Design the piece that holds a drone's motor on the end of its arm. The arm is a 30 x 0.7 mm aluminium tube, and a thin plastic pod surrounds the joint but mustn't carry the motor or be clamped.

Datum: where the upright motor axis crosses the tube's axis; x runs outward. The tube ends at x = −19 and has a 3 mm pin hole in its underside at x = −26. The motor's flat base is 32 mm above the datum, with four M4 holes on a 38 mm circle, at 45° to the arm, and a 25 mm pilot 3.8 mm long. The pod's 1.5 mm skin lies directly under that base, with a 26 mm hole for the pilot and 9 mm holes round the screws.

Room inside the pod: 41 mm radius, and 21 mm below the tube's axis. Cables leave by the tube's open end. Full thrust is 53 N upward, torque 1.7 N m. Quantity: 360 a year.

The motor must be clamped metal to metal through a skin that stays loose. Four 8 mm bosses, 2.5 mm high, do that: they stand 1 mm higher than the skin is thick and pass its 9 mm holes.

- **Seat.** A ring 35 mm across and 16 mm long is bored to 30.1 mm for bonding, 15 mm deep. A 1 mm lip bored to 27 mm stops the tube and lets the cables out. A 3 mm hole from below takes the pin, so the motor can't turn on the arm.
- **Plate.** It is 3.5 mm thick and 35 mm wide. Where it leaves the ring, 53 N x 18 mm / 71 mm³ = 13 MPa, so stiffness matters more than strength. Its 25 mm hole centres the motor's pilot.
- **Window.** The space between ring and plate is cut out, leaving 2.5 mm side walls.

6061-T6 is ample at that stress. Milling from the solid in three setups keeps bore and motor face true to each other.

CAD program (CadQuery, mm):

```python
"""Motor bracket. Bonded and pinned on the arm tube's end. Its four bosses reach through the pod's skin, so the motor is screwed down metal to metal."""

import math
import cadquery as cq

PIN_D = 3
TUBE_D = 30
GLUE = 0.1  # play in a bonded seat
POD_WALL = 1.5
WEB_TOP = 32
BRACKET_W, BRACKET_T, BRACKET_RING, BRACKET_WALL, BRACKET_BOSS_D = 35, 3.5, (-34, -18), 2.5, 8
BRACKET_BOSS_H = POD_WALL + 1  # the bosses stand higher than the pod's skin is thick, so the motor's screws never clamp it
TUBE_END, TUBE_PIN_X, CABLE_BORE = -19, -26, 27
BASE_PCD = 38
BASE_PILOT_D = 25
CLEAR_4 = 4.5

BRACKET_TOP = WEB_TOP - BRACKET_BOSS_H


def bracket_outline(across):
    """Seen along the arm, with y up."""
    r = BRACKET_W / 2
    return across.moveTo(-r, 0).threePointArc((0, -r), (r, 0)).lineTo(r, BRACKET_TOP).lineTo(-r, BRACKET_TOP).close()


def bracket_window(across):
    r = BRACKET_W / 2
    x, top = r - BRACKET_WALL, BRACKET_TOP - BRACKET_T
    y = math.sqrt(r**2 - x**2)
    return across.moveTo(-x, y).threePointArc((0, r), (x, y)).lineTo(x, top).lineTo(-x, top).close()


(back, front), across = BRACKET_RING, cq.Workplane("YZ", origin=(BRACKET_RING[0], 0, 0))
window = bracket_window(cq.Workplane(across.plane)).extrude(front - back).edges("|X").fillet(3.5)
plate = cq.Workplane("XY", origin=(front, 0, BRACKET_TOP - BRACKET_T)).box(
    BRACKET_W / 2 - front, BRACKET_W, BRACKET_T, centered=(False, True, False)
)
bore = (
    cq.Workplane("XY")
    .polyline([
        (back, 0),
        (back, (TUBE_D + GLUE + 1) / 2),
        (back + 0.5, (TUBE_D + GLUE) / 2),
        (TUBE_END, (TUBE_D + GLUE) / 2),
        (TUBE_END, CABLE_BORE / 2),
        (front, CABLE_BORE / 2),
        (front, 0),
    ])
    .close()
    .revolve(360, (0, 0, 0), (1, 0, 0))
)

bracket = (
    bracket_outline(cq.Workplane(across.plane))
    .extrude(front - back)
    .cut(window)
    .union(plate)
    .cut(bore)
    .copyWorkplane(cq.Workplane("XY", origin=(0, 0, BRACKET_TOP)))
    .polarArray(BASE_PCD / 2, 45, 360, 4)
    .circle(BRACKET_BOSS_D / 2)
    .extrude(BRACKET_BOSS_H)
    .copyWorkplane(cq.Workplane("XY", origin=(0, 0, WEB_TOP)))
    .polarArray(BASE_PCD / 2, 45, 360, 4)
    .hole(CLEAR_4, BRACKET_BOSS_H + BRACKET_T)
    .copyWorkplane(cq.Workplane("XY", origin=(0, 0, BRACKET_TOP)))
    .pushPoints([(0, 0)])
    .hole(BASE_PILOT_D, BRACKET_T)
    .copyWorkplane(cq.Workplane("XY"))
    .pushPoints([(TUBE_PIN_X, 0)])
    .hole(PIN_D, BRACKET_W)
)

result = bracket
```
